A coolant pump draws part of its liquid up through a round hole in the floor of its intake. We need the part that keeps chips out of that hole.

Requirements:
- Cover a 54 mm inlet. The seat round it is recessed, and flat to 72.5 mm across.
- Fix to three M4 threads on a 64 mm circle, 120° apart, from below, and come off for cleaning.
- Stop anything over 4 mm.
- Pass its share of 100 L/min. Three side screens with about 1,000 mm² of holes between them take the rest; keep the mean speed through all the holes near 1 m/s.
- Stand in emulsion or thin oil at 60 °C for years, with steel chips lying against it.
- 8,000 a year.

A flat perforated disc does this, stamped from 0.8 mm sheet. I choose 316 because chips and stale emulsion lie against it.

The holes are 3.2 mm, safely under the 4 mm limit, staggered at 5 mm pitch. That leaves webs of 1.8 mm, more than twice the sheet thickness, so the punch doesn't tear them. Ninety-one holes fit inside the 54 mm inlet and give 91 x 8.04 = 730 mm². With the side screens that makes about 1,730 mm², and 100 L/min passes at roughly 1 m/s.

I keep the holes strictly within the inlet; any further out would be blind against the floor. The outside is 72 mm, which just stays within the flat of the recess. Three 4.5 mm holes on the 64 mm circle take the M4 screws, so cleaning needs only a screwdriver.

CAD program (CadQuery, mm):

```python
"""Strainer."""

from math import hypot, radians, sin
import cadquery as cq

THIN = 0.8
WINDOW_ANGLES = (90, 210, 330)
MESH_D = 3.2
MESH_PITCH = 5
INLET_D = 54
STRAINER_D = 72
STRAINER_SCREW_R = 32
M4_HOLE = 4.5


def mesh(columns, rows):
    """Centres of staggered perforations."""
    return [((i - (columns - 1 - j % 2) / 2) * MESH_PITCH, j * MESH_PITCH * sin(radians(60)))
            for j in range(-(rows // 2), rows // 2 + 1) for i in range(columns - j % 2)]


STRAINER_HOLES = [c for c in mesh(11, 11) if hypot(*c) < (INLET_D - MESH_D) / 2]

result = (
    cq.Workplane("XY")
    .circle(STRAINER_D / 2)
    .extrude(THIN)
    .faces(">Z").workplane(origin=(0, 0, THIN))
    .pushPoints(STRAINER_HOLES)
    .hole(MESH_D)
    .faces(">Z").workplane(origin=(0, 0, THIN))
    .polarArray(STRAINER_SCREW_R, WINDOW_ANGLES[0], 360, 3)
    .hole(M4_HOLE)
)
```
